A quadcopter's leg meets its skid in a joint made of two halves that close over both tubes. This is the outer half. The datum is the crossing of the tube axes, which are at right angles and lie in the plane between the halves.

- Skid: 10 mm carbon tube, running through, 125 mm to either side.
- Leg: 16 mm carbon tube with a 14 mm bore, ending 11 mm from the datum. A 3.2 mm hole at 22 mm faces this half.
- The other half has 3.4 mm holes 22.5 mm up the leg, 12 mm either side, and one 7.8 mm up on the axis. M3 screws come from its side and reach 5.3 mm past the plane at the pair and 8 mm at the single hole.
- Foam sleeves start 20 mm either side along the skid. The ground is 9.5 mm below the datum.
- A side landing puts 20 N on the skid, which must keep its heading.
- Hand assembly, outdoors, 6,000 a year.

The half must squeeze two tubes of different size at once. Its face stops 0.3 mm short of the common plane, so the screws press on the tubes before the halves can touch.

The leg lies 16.5 mm deep, with 1.8 mm of wall, and the skid has 2.2 mm. A 2.5 mm blend joins the barrels. A 3.1 mm peg enters the leg's hole and fixes the skid's heading, which friction alone might lose. If the side load catches one end of the skid, it turns the joint about the leg with 20 × 125 = 2,500 N·mm. The other half has the same peg, and the two bear on the tube's wall about 15 mm apart, so each takes some 165 N even without friction. That is 22 MPa of shear, which PA6-GF30 bears even when damp.

At the end of the grip the side load makes about 20 × 37 = 740 N·mm. Over the 14.7 mm between the screw rows that is 50 N, little for M3. The upper pair run in nuts pressed into hexagon pockets, where crush ribs hold them during hand assembly. The single screw cuts no new thread: its cored hole is tapped beforehand, with 7.5 mm of thread in the nylon.

Everything opens toward the split or away from it, so PA6-GF30 needs only a two-plate mould.

The model, in CadQuery:

```python
"""Outer tee shell, lying on its split: the skid runs along X, the leg rises along +Y, and z = 0 is the plane between the halves."""

import math

import cadquery as cq

TUBE_D, TUBE_BORE = 16, 14
DRAFT = 1
SIDES = (1, -1)
THREAD_D = 3
CLEAR_D = 3.4
POCKET_AF, NUT_GRIP, RIB_W = 5.7, 5.3, 0.6  # three crush ribs in each pocket keep its nut
SLEEVE_R = 9.8
EAR_Y = 12
EAR_OUT = 16.3
EAR_TOP = 4.7
EDGE_R = 0.5
EAR_BLEND, BLEND_Y, BLEND_ANGLE, BLEND_INSET, SPOT_D = 1.5, 9.8, 42, 0.7, 5.9  # the blend from ears to sleeve, and its relief for a screw head on the other half
LEAD_IN = 0.4
SOCKET_STOP = 3
BOLT_AT = 14
SPLIT = 0.3  # each shell of a tee stops this far short of the axis, so the screws squeeze the tubes
TEE_L, TEE_R, TEE_H, TEE_FLAT = 40, 7.2, 27.5, 14
TEE_STOP = 11
PEG_D, PEG_H = 3.1, 1.2  # one in each shell enters the leg and keeps the skid's heading
TEE_EAR_H, TEE_EAR_R, TEE_BLEND, NUT_SEAT = 10, 2, 2.5, 2.9
TEE_EAR_AT = TEE_H - TEE_EAR_H / 2
TEE_SCREW_AT = 7.8
TEE_BOSS_TOP = 10
TEE_SINK_D = 5
TEE_SINK_Z = 7.8
SKID_D = 10

BOLT_HOLE_AT = BOLT_AT - SOCKET_STOP  # the peg's hole, from the leg's end; a bolt hole lies as far from the other end, so that the leg fits either way up
PEG_AT = TEE_STOP + BOLT_HOLE_AT


def tube_seat(stop, mouth, d, past=1):
    """The room of a tube along X from x = stop, with a lead-in where it enters at x = mouth; it runs on past the mouth."""
    r = d / 2
    return (
        cq.Workplane("XY")
        .polyline([(stop, 0), (mouth + past, 0), (mouth + past, r + LEAD_IN), (mouth, r + LEAD_IN),
                   (mouth - LEAD_IN, r), (stop, r)])
        .close()
        .revolve(360, (0, 0, 0), (1, 0, 0))
    )


def ear_bar(place, width, corner_r, base=0):
    """Clamp ears on both sides of a tube along X; a ledge would join several pairs, but this part has only one."""
    plan = cq.Sketch().rect(width, 2 * EAR_OUT).vertices().fillet(corner_r)
    bar = (
        cq.Workplane("XY", origin=(place, 0, base))
        .placeSketch(plan)
        .extrude(EAR_TOP - base, taper=DRAFT)
        .faces(">Z")
        .edges()
        .fillet(EDGE_R)
    )

    # a blend carries the ears into the sleeve; it is cut back for the screw heads, which lie on the other half
    def toe(angle):
        a = math.radians(angle)
        return BLEND_Y + EAR_BLEND * math.cos(a), EAR_TOP + EAR_BLEND + EAR_BLEND * math.sin(a)

    blend = (
        cq.Workplane("YZ", origin=(place - width / 2 + BLEND_INSET, 0, 0))
        .moveTo(0, EAR_TOP - 1)
        .lineTo(BLEND_Y, EAR_TOP - 1)
        .lineTo(BLEND_Y, EAR_TOP)
        .threePointArc(toe(-90 - BLEND_ANGLE / 2), toe(-90 - BLEND_ANGLE))
        .polarLine(2 * EAR_BLEND, 180 - BLEND_ANGLE)
        .hLineTo(0)
        .close()
        .extrude(width - 2 * BLEND_INSET)
        .mirror("XZ", union=True)
    )
    spots = (
        cq.Workplane("XY", origin=(0, 0, EAR_TOP))
        .pushPoints([(place, s * EAR_Y) for s in SIDES])
        .circle(SPOT_D / 2)
        .extrude(EAR_TOP)
    )
    return bar.union(blend).cut(spots)


def crush_rib(length):
    """A rib along Z with its crest at x = 0, and a lead-in at its top."""
    return (
        cq.Workplane("XZ")
        .polyline([(0, 0), (LEAD_IN, 0), (LEAD_IN, length), (0, length - 2 * LEAD_IN)])
        .close()
        .extrude(RIB_W / 2, both=True)
    )


def tee_room():
    """The seats of skid (along X) and leg (along Y), and the hollow between them."""
    room = (
        cq.Workplane("XY")
        .polyline([(0, 0), (SKID_D / 2 - 1, 0), (TUBE_BORE / 2, TEE_SCREW_AT), (TUBE_BORE / 2, TEE_STOP), (TUBE_D / 2, TEE_STOP),
                   (TUBE_D / 2, TEE_H - LEAD_IN), (TUBE_D / 2 + LEAD_IN, TEE_H), (TUBE_D / 2 + LEAD_IN, TEE_H + 1), (0, TEE_H + 1)])
        .close()
        .revolve(360, (0, 0, 0), (0, 1, 0))
    )
    # screw boss
    boss = (
        cq.Workplane("XY", origin=(0, 0, SPLIT - 1))
        .slot2D(2 * TEE_SCREW_AT + 2 * THREAD_D, 2 * THREAD_D, 90)
        .extrude(TEE_BOSS_TOP, taper=-DRAFT)
    )
    peg = (
        cq.Workplane("XY", origin=(0, PEG_AT, TUBE_D / 2 - PEG_H))
        .circle(PEG_D / 2)
        .extrude(2 * PEG_H)
        .faces("<Z")
        .edges()
        .chamfer(LEAD_IN)
    )
    room = room.cut(boss).cut(peg)
    for side in SIDES:
        seat = tube_seat(-1, TEE_L / 2, SKID_D)
        room = room.union(seat.rotate((0, 0, 0), (0, 0, 1), 90 - side * 90))
    return room


def tee_shell():
    """What both halves of a skid tee share."""
    # leg barrel, blended into the skid sleeve
    sleeve = cq.Workplane("YZ").circle(TEE_R).extrude(TEE_L / 2, both=True)
    shell = (
        cq.Workplane("XZ", origin=(0, TEE_H, 0))
        .circle(SLEEVE_R)
        .extrude(2 * TEE_H)
        .union(sleeve)
        .edges("%BSPLINE")
        .fillet(TEE_BLEND)
    )
    # its foot is flattened until it runs into the sleeve
    flat = math.radians(TEE_FLAT)
    heel_y, heel_z = -TEE_R * math.sin(flat), TEE_R * math.cos(flat)
    far_y, far_z = heel_y + 2 * TEE_H * math.cos(flat), heel_z + 2 * TEE_H * math.sin(flat)
    foot = (
        cq.Workplane("YZ")
        .moveTo(heel_y, heel_z)
        .threePointArc((-TEE_R, 0), (heel_y, -heel_z))
        .lineTo(far_y, -far_z)
        .lineTo(far_y, far_z)
        .close()
        .extrude(TEE_L, both=True)
    )
    half = (
        cq.Workplane("XY", origin=(0, 0, SPLIT))
        .rect(TEE_L, 2 * TEE_H)
        .extrude(TEE_BOSS_TOP, taper=DRAFT)
    )
    ears = ear_bar(TEE_EAR_AT, TEE_EAR_H, TEE_EAR_R, SPLIT).rotate((0, 0, 0), (0, 0, 1), 90)
    holes = (
        cq.Workplane("XY")
        .pushPoints([(s * EAR_Y, TEE_EAR_AT) for s in SIDES])
        .circle(CLEAR_D / 2)
        .extrude(2 * EAR_TOP)
    )
    return shell.intersect(foot).intersect(half).union(ears).cut(holes)


def nut_pocket():
    """The room of a nut that is pressed into an ear, with its corners along Y."""
    top_af = POCKET_AF + 2 * EAR_TOP * math.tan(math.radians(DRAFT))
    flat_to_corner = 1 / math.cos(math.radians(30))
    pocket = (
        cq.Workplane("XY", origin=(0, 0, NUT_SEAT))
        .polygon(6, POCKET_AF * flat_to_corner)
        .workplane(offset=EAR_TOP)
        .polygon(6, top_af * flat_to_corner)
        .loft(ruled=True)
        .rotate((0, 0, 0), (0, 0, 1), 30)
    )
    rib = crush_rib(EAR_TOP - NUT_SEAT).translate((NUT_GRIP / 2, 0, NUT_SEAT))
    for angle in (0, 120, 240):
        pocket = pocket.cut(rib.rotate((0, 0, 0), (0, 0, 1), angle))
    return pocket


shell = tee_shell().cut(tee_room())
for s in SIDES:
    shell = shell.cut(nut_pocket().translate((s * EAR_Y, TEE_EAR_AT, 0)))

result = (
    shell.copyWorkplane(cq.Workplane("XY", origin=(0, 0, TEE_BOSS_TOP)))
    .pushPoints([(0, TEE_SCREW_AT)])
    .cboreHole(THREAD_D, TEE_SINK_D, TEE_BOSS_TOP - TEE_SINK_Z)
)
```
